A drum's wooden shell, 351.3 mm across and 127 mm deep, needs a pearl-coloured skin glued round its outside. Heads fit over both ends: their rings hide the band from 6 to 14 mm below each end face, and above that band the films pass close to the shell, on a circle of 353.8 mm at the end face. The skin must leave the fixings' holes open. By angle and height from mid-depth these are 7.5 mm at 22.5° and every 45° on, ±25.4 mm; 3.4 mm at 305.7° and 324.3°, −19 mm; 4.5 mm at 126.7° and 143.3°, −29 mm, and at 126.7°, +25 mm; 5.3 mm at 0°, +20 mm; and 11.5 mm at 270°, 0 mm. Yearly need: 10,000.

The skin is only for looks, so it should be thin, even and out of the films' way. I use pearl acetate sheet, 0.5 mm thick, die-cut and rolled on hot. With 0.05 mm of glue it finishes at 352.4 mm.

It is 112 mm wide, so each edge lies 7.5 mm below the shell's end. That is inside the band that the head rings hide, and no edge shows or touches a film.

A lapped seam would double the thickness along one line. I butt the ends with a 0.3 mm gap instead, at 225°, midway between two columns of holes and clear of all the others. The holes have the same sizes and places as those in the shell.

CAD program (CadQuery, mm):

```python
"""Wrap."""

from math import asin, cos, radians, sin
import cadquery as cq

DRUM_R, DEPTH = 176.2, 127
WRAP_T = 0.5
WALL = 6.5
WRAP_H = 112  # its edges lie behind the heads' rings, clear of the films
SEAM_AT, SEAM_GAP = 225, 0.3  # the wrap's seam is butted, not lapped
LUG_ANGLES = [22.5 + 45 * i for i in range(8)]
MUFFLER_AT, BUTT_AT, STRAINER_AT = 0, -45, 135
VENT_AT = -90
VENT_HOLE = 11.5
BOSS_Y = 25.4
BOSS_HOLE = 7.5
BUTT_Y = -19
BUTT_SCREW = 28.6
PIVOT_Y = -3
FRAME_TOP = 34
FOOT_Y = -26
FRAME_SCREW = 25.5
STAY_W = 12  # the third 4.5 mm hole lies half of this below FRAME_TOP
FEET = [(FRAME_SCREW, FOOT_Y), (-FRAME_SCREW, FOOT_Y), (-FRAME_SCREW, FRAME_TOP - STAY_W / 2)]
MUFFLER_Y = 20


def station(angle, x=0):
    """A fitting's frame on the wrap; x moves it round to a screw that far aside."""
    a = radians(angle) + asin(x / DRUM_R)
    return cq.Workplane(
        cq.Plane(
            origin=(DRUM_R * cos(a), DRUM_R * sin(a), 0),
            xDir=(-sin(a), cos(a), 0),
            normal=(cos(a), sin(a), 0),
        )
    )


SHELL_HOLES = [
    *[(station(a).center(0, s * BOSS_Y), BOSS_HOLE) for a in LUG_ANGLES for s in (1, -1)],
    *[(station(BUTT_AT, s * BUTT_SCREW).center(0, BUTT_Y), 3.4) for s in (1, -1)],
    *[(station(STRAINER_AT, x).center(0, PIVOT_Y + y), 4.5) for x, y in FEET],
    (station(MUFFLER_AT).center(0, MUFFLER_Y), 5.3),
    (station(VENT_AT), VENT_HOLE),
]


def drill_shell(shell):
    for place, d in SHELL_HOLES:
        shell = shell.cut(place.circle(d / 2).extrude(WALL + 2, both=True))
    return shell


wrap = (
    cq.Workplane("XY")
    .circle(DRUM_R)
    .circle(DRUM_R - WRAP_T)
    .extrude(WRAP_H / 2, both=True)
    .cut(station(SEAM_AT).box(SEAM_GAP, DEPTH, 4 * WRAP_T))
)
wrap = drill_shell(wrap)

result = wrap
```
